On top of a centrifuge rotor's steel hub, a nut has to hold a disc spring down and close off the well round it, 300 a year. Measured up from the hub's 25.2 mm collar, on which it is tightened to 30 N m, the hub's M24 x 1.5 thread is full from 4 to 11.5 mm, and a plain 22 mm neck goes on to 15.8 mm; the well below is 58 mm across and holds the spring (50 mm outside, 3 kN) and an O-ring of 3.5 mm cord, both pressed to 2.9 mm, while the aluminium body's face lies 0.2 mm under the collar's. It spins at 13,000 rpm, meets spilt samples, detergent and 121 °C steam, and is tightened from above at the factory only.

Tightening to 30 N m pulls with about 30 / (0.2 × 0.024) = 6 kN. Over 7.5 mm of full thread, with half the cylinder in shear, that is 6,000 / 283 = 21 MPa. Aluminium 7075-T6 is ample and keeps the mass down, so the nut is turned from bar and anodised against the spills.

The base is 60 mm across, so that it covers the 58 mm well with its spring and O-ring. Its underside is one flat face, which meets the collar, spring and ring together. The ring closes only the outer edge, so the nut goes on with thread lock all round the M24 thread, which stops spills from creeping down it to the well and keeps the nut from working loose.

At 13 mm high it takes in all of the hub's thread and leaves the neck standing proud. The side tapers from 60 to 47 mm. Two flats 41 mm apart are milled 8 mm down from the top for a crowfoot spanner, and the 5 mm left below them keeps the base round over the seal.

The model, in build123d:

```python
"""Hub nut."""

from build123d import *

NUT_THREAD = 24
NUT_D = 60
NUT_TOP_D = 47
NUT_H = 13
NUT_RIM = 2
NUT_FLATS = 41
FLAT_DEPTH = 8


def section(*corners):
    """Half section of a round piece, from corners (r, z) or (r, z, radius)."""
    with BuildSketch(Plane.XZ) as half:
        Polygon(*[c[:2] for c in corners], align=None)
        for r, z, radius in (c for c in corners if len(c) == 3):
            fillet(half.vertices().sort_by_distance((r, z, 0))[0], radius)
    return half.sketch


bore = NUT_THREAD / 2
with BuildPart() as nut:
    revolve(section((bore, 0), (NUT_D / 2, 0, 0.5), (NUT_D / 2, NUT_RIM), (NUT_TOP_D / 2, NUT_H), (bore, NUT_H)), Axis.Z)
    with BuildSketch(Plane.XY.offset(NUT_H)):
        Circle(NUT_D)
        Rectangle(NUT_FLATS, NUT_D, mode=Mode.SUBTRACT)
    extrude(amount=-FLAT_DEPTH, mode=Mode.SUBTRACT)

result = nut.part
```
